Please design the rear wall of the control box on a toy excavator. Three 5 ml syringes slide in through it from behind. A front wall takes their thrust, so this one only keeps the barrels level and in line.

From the deck's top face and the box's middle:
- barrels 13.7 mm in diameter, axes 12 mm up, at −35, 0 and +35 mm;
- deck slots 18.2 × 3.05 mm, along the wall, at ±46 mm; the deck is 3 mm thick;
- lid tabs 18 × 3 mm, 26 mm up, at ±46 mm.

The deck is 150 mm wide. The finger flanges, 24 × 15 mm, stay behind the wall. Thumbs lean on the syringes sideways as well as forwards. Annual quantity: 1,500.

The wall guides and doesn't clamp, so plain round holes will do. They are 14 mm across, 0.15 mm clear of the barrel all round: enough to slide a syringe in, yet close enough to keep it level.

Everything lies in one plane, and the deck's slots suit 3 mm board, so it is laser-cut MDF.

The outline is 120 × 32 mm. The width leaves about 5 mm of board outside the lid slots, and the height leaves 4.5 mm above them. Below each barrel hole there are 5 mm, and between the outer holes and the lid slots more than 5 mm.

Two 18 mm tabs go into the deck and are glued with PVA. At ±46 mm they are far apart, which resists the twist of a thumb pushing on one outer syringe.

The model, in build123d:

```python
"""Rear wall."""

from build123d import *

T = 3
SLOT_PLAY, SLOT_END_PLAY = 0.05, 0.2  # across the board, set with a test comb for each batch; along the slot
BIG_TAB = 18
TAB_LEAD = 0.4
BOX_W = 120
BOX_H = 32
BOX_TAB_Y, LID_Z = 46, 26
CONTROL_PITCH, CONTROL_Z = 35, 12
BARREL_HOLE = 14
CONTROL_YS = (-CONTROL_PITCH, 0, CONTROL_PITCH)  # boom, stick, bucket


def slots(length, places):
    """Slots for tabs of that length, each at a (point, angle)."""
    with BuildSketch() as sketch:
        with Locations([Location(Vector(point), angle) for point, angle in places]):
            Rectangle(length + SLOT_END_PLAY, T + SLOT_PLAY)
    return sketch.sketch


def tabs(length, places):
    """Tabs with a lead-in, each from the middle of its root toward an angle."""
    half = length / 2
    with BuildSketch() as sketch:
        with Locations([Location(Vector(root), angle) for root, angle in places]):
            Polygon((0, -half), (T - TAB_LEAD, -half), (T, TAB_LEAD - half), (T, half - TAB_LEAD), (T - TAB_LEAD, half), (0, half), align=None)
    return sketch.sketch


def box_wall(hole):
    """A wall of the control box, with a hole for each syringe."""
    feet = [((x, 0), -90) for x in (-BOX_TAB_Y, BOX_TAB_Y)]
    with BuildSketch() as sketch:
        Rectangle(BOX_W, BOX_H, align=(Align.CENTER, Align.MIN))
        add(tabs(BIG_TAB, feet))
        add(slots(BIG_TAB, [((x, LID_Z), 0) for x in (-BOX_TAB_Y, BOX_TAB_Y)]), mode=Mode.SUBTRACT)
        with Locations([(y, CONTROL_Z) for y in CONTROL_YS]):
            add(hole, rotation=90, mode=Mode.SUBTRACT)
    return sketch.sketch


with BuildSketch() as hole:
    Circle(BARREL_HOLE / 2)
with BuildPart() as wall:
    extrude(box_wall(hole.sketch), amount=T / 2, both=True)

result = wall.part
```
